The middle section of a small servo motor holds the wound core and joins the two end brackets, whose faces are 53 mm apart. Zero is the front face; distances run rearward.

The front bracket has a 53.98 mm spigot and the rear one 54.98 mm, each 2.5 mm long. The steel core is 55.09 to 55.17 mm across and 28 mm long, with its front at 12 mm. It must stay tight at 100 °C against 1.9 N m, with nothing but its fit. Four M3 tie screws pass at x ±26.6, y ±15.8. Four M5 cap heads, 8.5 mm across, sit against the front bracket on a 70 mm circle at 45°, and a key must reach them from behind.

A cable outlet with a neck of 16.9 x 4.95 mm enters the top wall from the rear edge. A 2 mm earthing pin enters the rear face 4 mm deep at x 15.8, y −26.6. The brackets are 60 mm square, and the rear one has its corners cut back in a 5 mm radius round each M5 screw, so that the key can pass. 2,000 a year.

The section is the same from end to end, so a 6063-T6 extrusion, sawn, faced and bored, needs only a cheap die.

The outline is a 60 mm square with its corners cut back in a 5 mm radius round each M5 screw. That clears the heads by 0.75 mm and gives the key a straight way in. Wall thickness over the core is 2.5 mm, both at the flats and at the reliefs. The tie screws run in 3.5 mm holes beside the reliefs.

The bore is 55 mm H7 from the rear and 54 mm over the first 12 mm, and that step stops the core. The least interference is 0.06 mm. At 100 °C aluminium outgrows steel by 11e-6 x 55 x 80 = 0.048 mm, so the core still grips. It is fitted with the frame warmed.

A notch 17 mm wide and 5 mm deep takes the outlet. The outside is black anodised, with the fits masked.

The model, in OpenSCAD:

```openscad
// Stator frame. Its front face lies at z = 0 and its rear face at z = -53, with +y toward the cable outlet.
//
// The constants ending in _Z are measured from the whole motor's mounting face; only their differences count here.

$fn = 192;

eps = 0.01;

LEAD_IN = 0.3;
DRILL_POINT = 0.3;  // height of a 118 degree point over its diameter
MOTOR_Z = -71;
MOTOR_W = 60;
MOTOR_CIRCLE = 70;
STATOR_D = 55;
STACK_Z = MOTOR_Z - 19;
FRONT_T = 7;
FRAME_L = 53;
FRAME_Z = MOTOR_Z - FRONT_T;
RELIEF_R = 5;  // the corners are relieved for the motor screws
FRAME_EDGE = 1.5;
TIE_PORT = 3.5;
TIE_PLACES = [for (x = [1, -1], y = [1, -1]) [x * 26.6, y * 15.8]];
FRAME_BORE = 54;
// a spring pin in bare holes carries the earth from the rear bracket into the frame
BOND_PIN = 2;
BOND_PIN_L = 8;
BOND_AT = [15.8, -26.6];
NOTCH_W = 17;
NOTCH_L = 5;
NOTCH_R = 2;


// A turned piece from its contour as [diameter, z], closed along the axis.
module revolved(contour)
    rotate_extrude()
        polygon([for (p = contour) [p[0] / 2, p[1]]]);


// A blind drilled hole down from z = 0.
module drilled(d, depth)
    revolved([
        [0, eps],
        [d + 2 * LEAD_IN, eps],
        [d + 2 * LEAD_IN, 0],
        [d, -LEAD_IN],
        [d, -depth],
        [0, -depth - DRILL_POINT * d]
    ]);


// The motor's square, with its corners relieved round the motor screws.
module frame_outline() {
    inner = MOTOR_CIRCLE / 2 / sqrt(2) - RELIEF_R;
    offset(r = FRAME_EDGE) offset(delta = -FRAME_EDGE)
        offset(r = -RELIEF_R) offset(delta = RELIEF_R) {
            square([MOTOR_W, 2 * inner], center = true);
            square([2 * inner, MOTOR_W], center = true);
        }
}


// The stator's seat, open at both ends.
module frame_bore()
    revolved([
        [0, eps],
        [FRAME_BORE + 2 * LEAD_IN, eps],
        [FRAME_BORE + 2 * LEAD_IN, 0],
        [FRAME_BORE, -LEAD_IN],
        [FRAME_BORE, STACK_Z - FRAME_Z],
        [STATOR_D, STACK_Z - FRAME_Z],
        [STATOR_D, LEAD_IN - FRAME_L],
        [STATOR_D + 2 * LEAD_IN, -FRAME_L],
        [STATOR_D + 2 * LEAD_IN, -FRAME_L - eps],
        [0, -FRAME_L - eps]
    ]);


// The notch through the rear edge of the +y wall.
module notch()
    translate([0, 0, -FRAME_L])
        rotate([-90, 0, 0])
            linear_extrude(MOTOR_W)
                offset(r = NOTCH_R)
                    square([NOTCH_W - 2 * NOTCH_R, 2 * NOTCH_L - 2 * NOTCH_R], center = true);


difference() {
    translate([0, 0, -FRAME_L])
        linear_extrude(FRAME_L)
            frame_outline();

    frame_bore();

    for (p = TIE_PLACES)
        translate([p[0], p[1], -FRAME_L - eps])
            cylinder(d = TIE_PORT, h = FRAME_L + 2 * eps);

    notch();

    translate([BOND_AT[0], BOND_AT[1], -FRAME_L])
        rotate([180, 0, 0])
            drilled(BOND_PIN, BOND_PIN_L / 2 + LEAD_IN);
}
```
